Around an ultrasonic fogging unit, this wall holds 65 mm of peroxide solution on a flat PP floor and supports a rim and lid 127 mm above it. With the mast's axis as centre, the fogger covers -85 to 35 mm along and ±36 across, with fixing tabs to ±49; two pipes stand within 70 mm along and 40 across. Outside, a cable gland begins at -68 mm across. A 40 mm square fan, 28 mm deep, bolts to the negative end, 106 mm above the floor, on M3 screws at ±16 mm; it must stay within 135 mm of centre. A second gland, with an M12 thread, enters the side on the first gland's side, 60 mm toward the fan, 110 mm up. The wall must not leak. One a robot makes 150 a year.

A tank this size could be welded from four plates, but each corner would be a seam under liquid. One PP strip bent hot round a form needs a single upright weld. PP resists peroxide and welds to the floor and rim.

The wall is 200 by 124 mm outside and 6 mm thick. That leaves 7 mm beside the fogger's tabs and 6 mm to the outer gland, and the fan ends 128 mm from centre. The outer corners are 20 mm in radius, gentle enough for hot bending.

Liquid pressure stresses the wall by only about 0.5 MPa. The 6 mm is there for the fan's M3 threads and for sound welds.

The fan's 38 mm opening starts 22 mm above the liquid. Its upper edge leaves just 2 mm of wall, so the rim must be welded on before that end is handled roughly. The rim overhangs the wall by 13 mm and the fan's top comes within 1 mm of it, so a weld bead outside would hold the fan off the wall. Along the fan's width the rim is therefore welded from inside, in a bevel on the rim's own edge, with no bead outside. This inside weld runs on all round the opening: if it ended beside the fan, fog could creep out between it and the outside bead, which lies on the wall's other face. The rim doesn't have this bevel yet; its designer is asked for it: 4 by 4 mm, on the lower edge of the rim's opening, all the way round. The outside bead only adds strength, and stops 5 mm from the fan on each side. The wall's own top edge stays square, since a bevel there would eat into the 2 mm. A 38 mm plug in the fan's opening holds that thin strip up while it is hot.

The part in CadQuery (millimetres):

```python
"""Chamber wall."""

import cadquery as cq


def corners(x, y, centre=(0, 0)):
    return [(centre[0] + i * x, centre[1] + j * y) for i in (1, -1) for j in (-1, 1)]


CHAMBER_Z = 695
CHAMBER, CHAMBER_R, CHAMBER_T, CHAMBER_H = (200, 124), 20, 6, 127
WALL_LEAD_X, WALL_LEAD_Z = -60, 805
BLOWER_Z, BLOWER_HOLES, BLOWER_BORE = 801, corners(16, 16), 38  # its mouth is 22 above the liquid

BLOWER = cq.Workplane("YZ", origin=(-CHAMBER[0] / 2, 0, BLOWER_Z - CHAMBER_Z))
WALL_LEAD = cq.Workplane("XZ", origin=(WALL_LEAD_X, -CHAMBER[1] / 2, WALL_LEAD_Z - CHAMBER_Z))


def chamber_opening():
    return (
        cq.Workplane("XY")
        .rect(CHAMBER[0] - 2 * CHAMBER_T, CHAMBER[1] - 2 * CHAMBER_T)
        .extrude(CHAMBER_H)
        .edges("|Z")
        .fillet(CHAMBER_R - CHAMBER_T)
    )


result = (
    cq.Workplane("XY")
    .rect(*CHAMBER)
    .extrude(CHAMBER_H)  # the top edge stays square; the bevel for the inside weld is asked of the rim
    .edges("|Z")
    .fillet(CHAMBER_R)
    .cut(chamber_opening())
    .cut(BLOWER.circle(BLOWER_BORE / 2).extrude(CHAMBER_T))
    .cut(BLOWER.pushPoints(BLOWER_HOLES).circle(3 / 2).extrude(CHAMBER_T))
    .cut(WALL_LEAD.circle(12 / 2).extrude(-CHAMBER_T))
)
```
